A drone's left boom has a lift rotor at each end, 510 mm fore and aft. This part hangs it from the wing. Origin: middle of the boom, on its axis; x outboard, y aft, z up.

- Boom: 20 mm tube, set by a 4 mm pin at y 29. It must come away downward, complete with its wiring.
- A cap closes over it from below: four M4 at x ±16, y −40 and 105.
- The part also fills the wing from x −20 to 20, flush with both panels' skins; the cuffs on their leading edges stand 0.75 mm proud. It is bonded 14 mm deep into the inner panel.
- Flap: ends at x −84. The part carries on the trailing edge from x −81 and holds the last 18 mm of the flap's 2 mm hinge wire, at y 119, z 52.
- Aileron servo's socket: 10 mm, in the outboard face at y −10, z 63. Leads come along the wing to it, and at y −80, z 65 to the boom's connector.
- Spars pass through: 25 mm at y −38, z 64, and 12 mm at y 70, z 55. Both rise 0.85° outboard.
- The outer panel is locked by one M3 at x 32, y 24.
- Boom connector: 22 mm, upright at y −80, to be plugged by two fingers.
- Load: 97 N upward at either rotor, alone.
- Outdoors; 60 a year.

An aerofoil section, two leaning spar seats, a connector housing and a boom seat meet here in one piece. Milling it would take many set-ups and a mould would not pay at 60 a year, so I print it in PA12 and drill the spar seats and pin hole to size.

The boom lies in a half-round seat, open below. Seat and cap each stop 0.3 mm short of the middle, so the screws pinch the tube. The blade is 27 mm wide, which leaves 3.5 mm beside the boom except at the connector's pocket, and 261 mm long at the seat. With the rear rotor pulling alone, the boom levers on the blade's rear edge: 97 × 385 / 165 = 226 N on the front pair of screws. They go into M4 inserts in 12 mm bosses.

A pocket 22 mm wide and 80 long leaves room for fingers at the connector. It is wider than the boom, so from y −128 to −48 there is no seat, and the walls are 2.5 mm, or 2.2 at the plug. The boom bears on the 8 mm ahead of the pocket and the 173 mm behind it. Two windows lighten the blade. A tongue with an insert reaches into the outer panel for its lock screw.

The model, in FreeCAD:

```python
"""Left pylon."""

import math
import FreeCAD as App
import Part
from FreeCAD import Vector

UPPER, LOWER = 1, -1
BOND = 0.05
CAP_GAP = 0.3
X, Y, Z = Vector(1, 0, 0), Vector(0, 1, 0), Vector(0, 0, 1)

# The wing
SPAN = 1774
NOSE = (-160, -124)  # y of the leading edge at root and tip
HINGE = (139, 62)  # y of the hinge line at root and tip
HINGE_Z = 10
PARTING = 7  # z of the leading edge
RISE = 6.5  # of the upper surface, from the parting to the rear edge
CROWN = ((68, 65), (42, 42))  # fullness of the upper surface (fore, aft) at root and tip
WALL = 1.5
LAP = 0.18  # where the skins begin, as s of the ordinates
WING_ROOT, DIHEDRAL, INCIDENCE = (126, -0.5, 487.5), 1, 1.6
PYLON_XS = (515, 555)
PLUG = 14  # how far the end ribs reach into the skins
SPAR_Y, SPAR_Z, SPAR_DROOP, REAR_Y, REAR_Z = -38, 17.5, 0.15, 70, 11.8
SPAR_D = 25
REAR_D = 12
POWER_DUCT_Y, POWER_DUCT_D, SERVO_DUCT_Y, SERVO_DUCT_D, DUCT_Z = -80, 18, -10, 8, 16
MIDDLE_WEB_Y = -2
TONGUE_Y = 24
TONGUE = (20, 22, 10)
TONGUE_Z = 9
SERVO_LINK_D, SERVO_LINK_SOCKET = 10, 14  # at the outer panels and the tail
POWER_LINK_D, POWER_LINK_SOCKET = 22, 12  # at the wing's root and in the pylon
SURFACE_CHORD = 58
SURFACE_DEEP = 10
SURFACE_NOSE = 2.8
SURFACE_EDGE = 1.2
SKIN_END, END_GAP = -3.4, 2.5
WIRE_BORE = 2.3
BLIND_PLAY = 0.3  # the wire's end play, to the floor of a blind bearing
FLAP_END, FLAP_WIRE_END = 452, 472
BOOM_X = 661
BOOM_Z = 450
BOOM_D = 20
PYLON_WIDE = 27
PYLON_YS = (-136, 125)
PYLON_EAR, PYLON_EAR_X, PYLON_EAR_YS, PYLON_EAR_TOP = 12, 16, (-40, 105), 12  # a cap, screwed on from below, holds the boom
BOOM_PLUG_Z, PLUG_ROOM, PLUG_ROOM_Y = 32, (22, 80, 44), -88  # the boom's plug, and room for two fingers round it
BOOM_PIN_Y, BOOM_PIN, BOOM_PIN_Z = 29, (4, 10), 7.5  # a pin in the pylon enters the boom's crown and sets it


def at(x, y, z, rotation=App.Rotation()):
    return App.Placement(Vector(x, y, z), rotation)


WING_AT = at(*WING_ROOT, App.Rotation(Y, -DIHEDRAL) * App.Rotation(X, -INCIDENCE))
SPANWISE = at(0, 0, 0, App.Rotation(Y, 90))
MAIN_SPAR = at(0, SPAR_Y, SPAR_Z, App.Rotation(Y, SPAR_DROOP)) * SPANWISE
REAR_SPAR = at(0, REAR_Y, REAR_Z, App.Rotation(Y, SPAR_DROOP)) * SPANWISE
BOOM_AT = at(BOOM_X, 0, BOOM_Z)
HINGE_AT = at(0, HINGE[0], HINGE_Z, App.Rotation(Z, math.degrees(math.atan2(HINGE[1] - HINGE[0], SPAN))))


def placed(shape, place):
    return shape.transformed(place.toMatrix())


def block(xs, ys, zs):
    return Part.makeBox(xs[1] - xs[0], ys[1] - ys[0], zs[1] - zs[0], Vector(xs[0], ys[0], zs[0]))


def rod(place, d, zs):
    """A cylinder on the z axis of the place."""
    return placed(Part.makeCylinder(d / 2, zs[1] - zs[0], Vector(0, 0, zs[0])), place)


def prism(outline, xs):
    """An outline of (y, z), extruded along x."""
    points = [Vector(xs[0], y, z) for y, z in outline]
    return Part.Face(Part.makePolygon(points + points[:1])).extrude(Vector(xs[1] - xs[0], 0, 0))


def rounded(shape, axis, radius):
    """Fillets the straight edges parallel to the axis."""
    edges = [e for e in shape.Edges if abs(e.tangentAt(e.FirstParameter).dot(axis)) > 1 - 1e-6]
    return shape.makeFillet(radius, edges)


def blend(ends, t):
    return ends[0] + (ends[1] - ends[0]) * t


def ordinate(end, side, s):
    """The surface at root (0) or tip (1); s runs from 0 at the leading edge to 1 at the skin's rear edge."""
    u, (fore, aft) = s * s, CROWN[end]
    y = NOSE[end] + (HINGE[end] + SKIN_END - NOSE[end]) * (u + 0.02 * s * (1 - s))
    if side == LOWER:
        return Vector(0, y, PARTING * max(1 - 2 * s, 0) ** 3)
    return Vector(0, y, PARTING + u * RISE + s * (1 - u) * (fore * (1 - u) + aft * u))


def foil(x, side, inset=0):
    """One surface's section at x, from the leading edge to a little past the rear edge."""
    steps, points = [1.02 * (k / 18) ** 1.3 for k in range(19)], []
    for s in steps:
        ends = []
        for end in (0, 1):
            way = ordinate(end, side, s + 1e-4) - ordinate(end, side, s - 1e-4)
            way.normalize()
            inward = Vector(0, way.z, -way.y) * side if s else Vector(0, 1, 0)
            ends.append(ordinate(end, side, s) + inward * inset)
        points.append(blend(ends, x / SPAN) + Vector(x, 0, 0))
    curve = Part.BSplineCurve()
    curve.interpolate(Points=points, Parameters=steps)
    return curve


def foil_wire(x, inset):
    upper, lower = foil(x, UPPER, inset), foil(x, LOWER, inset)
    rear = Part.LineSegment(upper.EndPoint, lower.EndPoint)
    return Part.Wire([upper.toShape(), rear.toShape(), lower.toShape()])


def ahead_of(place):
    """The room ahead of the plane y = 0 of the place."""
    return placed(block((-1000, 1000), (-400, 0), (-100, 100)), place)


def panel_body(xs, inset):
    body = Part.makeLoft([foil_wire(x, inset) for x in xs], True, True)
    return body.common(ahead_of(HINGE_AT * at(0, SKIN_END, 0)))


def plug_body(xs):
    """What an end rib fills: the room between the skins, and ahead of them the room in the cuff."""
    lap = [ordinate(end, UPPER, LAP).y for end in (0, 1)]
    ahead = [Vector(x, blend(lap, x / SPAN) - 0.4, 0) for x in xs]
    cuff = panel_body(xs, 0).common(ahead_of(App.Placement(ahead[0], App.Rotation(X, ahead[1] - ahead[0]))))
    return panel_body(xs, WALL + BOND).fuse(cuff).removeSplitter()


def height(x, y, side):
    """z of the skin's inner face."""
    points = foil(x, side, WALL).discretize(41)
    a, b = next((a, b) for a, b in zip(points, points[1:]) if b.y >= y)
    return blend((a.z, b.z), (y - a.y) / (b.y - a.y))


def rib_windows(x, spans, margin, xs):
    """Lightening holes between pairs of y, shaped for the rib at x."""
    windows = []
    for y0, y1 in spans:
        corners = ((y0, LOWER), (y1, LOWER), (y1, UPPER), (y0, UPPER))
        outline = [(y, height(x, y, side) - side * margin) for y, side in corners]
        windows.append(rounded(prism(outline, xs), X, 2))
    return windows


def rib_spans(x):
    """Where the rib at x is lightened."""
    return [(blend(NOSE, x / SPAN) + 16, POWER_DUCT_Y - 15), (MIDDLE_WEB_Y + 8, REAR_Y - 13)]


def rear_span(x):
    """Where a printed rib is lightened behind the rear spar."""
    return [(REAR_Y + 10, blend(HINGE, x / SPAN) - 12)]


SURFACE_SLOPE = math.atan2(SURFACE_NOSE + SURFACE_DEEP - SURFACE_EDGE, SURFACE_CHORD)


def surface_top(y):
    return SURFACE_NOSE / math.cos(SURFACE_SLOPE) - y * (SURFACE_NOSE / math.cos(SURFACE_SLOPE) + SURFACE_DEEP - SURFACE_EDGE) / SURFACE_CHORD


def surface_cell(y0, y1, wall):
    return (y0, wall - SURFACE_DEEP), (y1, wall - SURFACE_DEEP), (y1, surface_top(y1) - wall), (y0, surface_top(y0) - wall)


def fixed_edge(x0, x1):
    """The wing's trailing edge beside a control surface, from x0 to x1 along the hinge; hollow, and shut at its outer end."""
    edge = prism(surface_cell(SKIN_END + 0.2, SURFACE_CHORD, 0), (x0, x1))
    edge = edge.cut(prism(surface_cell(3.5, 36, 1.8), (x0, x1 - 14)))
    return placed(edge, HINGE_AT)


def end_rib(xs, edge, within, spans):
    """A plug in the wing's skins, with the piece of trailing edge that belongs to it."""
    rib = edge.common(block(within, (-200, 250), (-10, 50)))
    rib = rib.fuse(plug_body(xs))
    rib = rib.fuse(placed(block((xs[0] + 3, xs[1] - 2), (SKIN_END - 2, 0), (2 - SURFACE_DEEP, 1.5)), HINGE_AT))
    rib = rib.removeSplitter()
    for window in rib_windows(xs[1], spans, 3, xs):
        rib = rib.cut(window)
    return rib


PYLON_SCREWS = [(s * PYLON_EAR_X, y) for y in PYLON_EAR_YS for s in (-1, 1)]


def make_section():
    """A section of the wing."""
    x0, x1 = PYLON_XS
    spans = [*rib_spans(x1 - 1), *rear_span(x1)]
    section = end_rib((x0 - PLUG, x0 + 1), fixed_edge(FLAP_END + END_GAP, x1 + 6), (0, x1), spans)
    section = section.fuse(panel_body((x0 + 0.15, x1), 0)).removeSplitter()
    section = section.fuse(placed(block((x0 + 3, x1 - 2), (SKIN_END - 2, 0), (1 - SURFACE_DEEP, 2)), HINGE_AT))
    for window in rib_windows(x1, spans, 3.2, (x0 - PLUG, x1 - 3)):
        section = section.cut(window)

    tongue = block((x1 - 1, x1 + TONGUE[0]), (TONGUE_Y - TONGUE[1] / 2, TONGUE_Y + TONGUE[1] / 2), (TONGUE_Z, TONGUE_Z + TONGUE[2]))
    tongue = tongue.makeChamfer(1, [e for e in tongue.Edges if e.CenterOfMass.x > x1 + TONGUE[0] - 0.01])
    section = section.fuse(tongue).removeSplitter()
    section = section.cut(rod(at(x1 + 12, TONGUE_Y, 0), 4, (TONGUE_Z, TONGUE_Z + TONGUE[2])))
    return section.cut(rod(HINGE_AT * SPANWISE, WIRE_BORE, (FLAP_END, FLAP_WIRE_END + BLIND_PLAY)))


def make_pylon():
    """A section of the wing, with the blade that the boom is laid into from below, wired and whole. It stands on the boom's axis."""
    (x0, x1), (front, back) = PYLON_XS, PYLON_YS
    to_wing = BOOM_AT.inverse() * WING_AT
    side = -PYLON_WIDE / 2

    nose = Part.BSplineCurve()
    nose.interpolate([Vector(side, y, z) for y, z in ((front, 14), (front - 6, 22), (front + 1, 30), (front + 6, 40), (front + 4, 53))])
    outline = Part.makePolygon([Vector(side, y, z) for y, z in (
        (front + 4, 53), (POWER_DUCT_Y, 51), (100, 46), (back + 15, 44.5), (back, 0), (front, 0), (front, 14))])
    pylon = Part.Face(Part.Wire([nose.toShape(), *outline.Edges])).extrude(Vector(PYLON_WIDE, 0, 0))
    for y, z, long, high in ((-8, 30, 64, 32), (77, 28, 86, 28)):
        window = block((side, -side), (y - long / 2, y + long / 2), (z - high / 2, z + high / 2))
        pylon = pylon.cut(rounded(window, X, 8))
    for x, y in PYLON_SCREWS:
        pylon = pylon.fuse(rod(at(x, y, 0), PYLON_EAR, (0, PYLON_EAR_TOP)))
    pylon = pylon.removeSplitter()

    wide, long, high = PLUG_ROOM
    room = block((-wide / 2, wide / 2), (PLUG_ROOM_Y - long / 2, PLUG_ROOM_Y + long / 2), (0, high))
    pylon = pylon.cut(rounded(room, Z, 4))
    pylon = pylon.fuse(block((side, -side), (POWER_DUCT_Y - 14, POWER_DUCT_Y + 14), (BOOM_PLUG_Z, high))).removeSplitter()
    pylon = pylon.fuse(placed(make_section(), to_wing)).removeSplitter()

    power_duct = at(0, POWER_DUCT_Y, DUCT_Z) * SPANWISE
    servo_duct = at(0, SERVO_DUCT_Y, DUCT_Z) * SPANWISE
    slot = block((-(POWER_DUCT_D - 1) / 2, (POWER_DUCT_D - 1) / 2), (POWER_DUCT_Y - 11, POWER_DUCT_Y + 11), (0, 66))
    power_link = at(0, POWER_DUCT_Y, 0)
    holes = [
        rod(to_wing * MAIN_SPAR, SPAR_D, (x0 - PLUG - 1, x1 + 1)),
        rod(to_wing * REAR_SPAR, REAR_D + 2 * BOND, (x0 - PLUG - 1, x1 + 1)),
        rod(to_wing * power_duct, POWER_DUCT_D, (x0 - PLUG - 1, x1 - 12)),
        rod(to_wing * servo_duct, SERVO_DUCT_D, (x0 - PLUG - 1, x1 + 1)),
        rod(to_wing * servo_duct, SERVO_LINK_D + 2 * BOND, (x1 - SERVO_LINK_SOCKET, x1 + 1)),
        Part.makeCylinder(BOOM_D / 2, back - front + 6, Vector(0, front - 1, 0), Y),
        block((-PYLON_WIDE, PYLON_WIDE), (front - 1, back + 5), (-1, CAP_GAP)),
        rounded(slot, Z, 5),
        rod(power_link, POWER_LINK_D + 2 * BOND, (0, BOOM_PLUG_Z + POWER_LINK_SOCKET)),
        rod(power_link, POWER_LINK_D + 0.6, (0, BOOM_PLUG_Z)),
        rod(at(0, BOOM_PIN_Y, 0), BOOM_PIN[0] + 2 * BOND, (0, BOOM_PIN_Z + BOOM_PIN[1])),
        *[rod(at(x, y, 0), 5, (0, PYLON_EAR_TOP)) for x, y in PYLON_SCREWS]]
    for hole in holes:
        pylon = pylon.cut(hole)
    return pylon.removeSplitter()


result = make_pylon()
Part.show(result)
```
